In the spine of a folding knife, this spring holds the blade open against 0.27 N m, stops it, and snaps it shut. It lies in a 3.33 mm channel on two 2.5 mm pins at (50.9, 4) and (66.7, 0.6), measured from the blade's pivot, x toward the butt and y toward the spine. The open blade's tang offers a flat at y = 5, and its corner swings round at 6.5 mm radius. The blade's shoulder stands at x = -3.5, between y = 8.4 and 9.5, and pushes toward the butt with 450 N in a hard cut. Below, a 2 mm dowel at (8.6, 4.85) and the shut blade's edge, up to y = 6.2 at x = 16.7, must stay clear. The back should lie flush with the handle's spine, about y = 11 at x = 17. Nobody can file joints to fit. Wet use; 20,000 a year.

I use stainless 420 at spring temper, laser-cut because the finger is too slender to blank cleanly, then reamed, hardened and ground.

The force comes from geometry. The rear eye sits 0.5 mm below its pin, so pinning the tail presses the finger down 0.5 x 50.9 / 15.8 = 1.6 mm, less the pins' play. I estimate 88 N on the flat and 160 N when the corner lifts it 1.5 mm, to be tested. The pad is ground last, located by the eyes, so nobody has to fit it.

The finger deepens from about 2.7 mm to 4.3 mm at its root. At the worst place it is 3.7 mm deep, and 160 N x 41 mm over 7.4 mm³ is about 890 MPa, which the temper allows. Behind the pad the belly steps up to clear the dowel and the edge.

The tail fills the channel. The finger is 0.05 mm lower on each face so that it slides. Its square end meets the blade's shoulder.

The model, in FreeCAD:

```python
"""Backspring."""

import math

import FreeCAD as App
import Part
from FreeCAD import Vector

BLADE_T = 2.5
WASHER_T = 0.4
SIDE_PLAY = 0.03  # the blade's pivot is peened down on a feeler of this thickness
CHANNEL = BLADE_T + 2 * WASHER_T + SIDE_PLAY  # the gap between the liners
CENTRE_PIN = (50.9, 4)
REAR_PIN = (66.7, 0.6)
PIN_D = 2.5
SHOULDER_X = -3.5
TANG_Y = 5
SPRING_BELLY = [(SHOULDER_X, TANG_Y, 0.3), (6, TANG_Y, 1.5), (10, 8.7, 4), (24, 8, 80), (45.5, 4, 18), (50, 1, 4), (68.6, -3.3, 2.8)]
SPRING_BACK = [(70, 2.9, 1.5), (58, 6.2, 145), (17, 12, 145), (-1.1, 10.7, 5), (SHOULDER_X, 9.5, 0)]
PRELOAD, FINGER_X, FINGER_RELIEF = 0.5, 46, 0.05
EYES = [CENTRE_PIN, (REAR_PIN[0], REAR_PIN[1] - PRELOAD)]


def outline(corners):
    """A face from corners (x, y, radius)."""
    points = [Vector(x, y, 0) for x, y, radius in corners]
    edges = []
    last = first = None
    for i, (x, y, radius) in enumerate(corners):
        corner = points[i]
        start = end = corner
        if radius:
            back = (points[i - 1] - corner).normalize()
            ahead = (points[(i + 1) % len(points)] - corner).normalize()
            half = back.getAngle(ahead) / 2
            start = corner + back * (radius / math.tan(half))
            end = corner + ahead * (radius / math.tan(half))
            middle = corner + (back + ahead).normalize() * (radius / math.sin(half) - radius)
        if last is None:
            first = start
        else:
            edges.append(Part.LineSegment(last, start).toShape())
        if radius:
            edges.append(Part.Arc(start, middle, end).toShape())
        last = end
    edges.append(Part.LineSegment(last, first).toShape())
    return Part.Face(Part.Wire(edges))


spring = outline(SPRING_BELLY + SPRING_BACK).extrude(Vector(0, 0, CHANNEL))
spring.translate(Vector(0, 0, -CHANNEL / 2))
for x, y in EYES:
    spring = spring.cut(Part.makeCylinder(PIN_D / 2, CHANNEL + 2, Vector(x, y, -CHANNEL / 2 - 1)))

# The finger is thinner than the tail, so that it slides between the liners
relief = [
    Part.makeBox(60, 30, 2 * FINGER_RELIEF, Vector(FINGER_X - 60, -15, z - FINGER_RELIEF))
    for z in (CHANNEL / 2, -CHANNEL / 2)
]

result = spring.cut(relief)
Part.show(result)
```
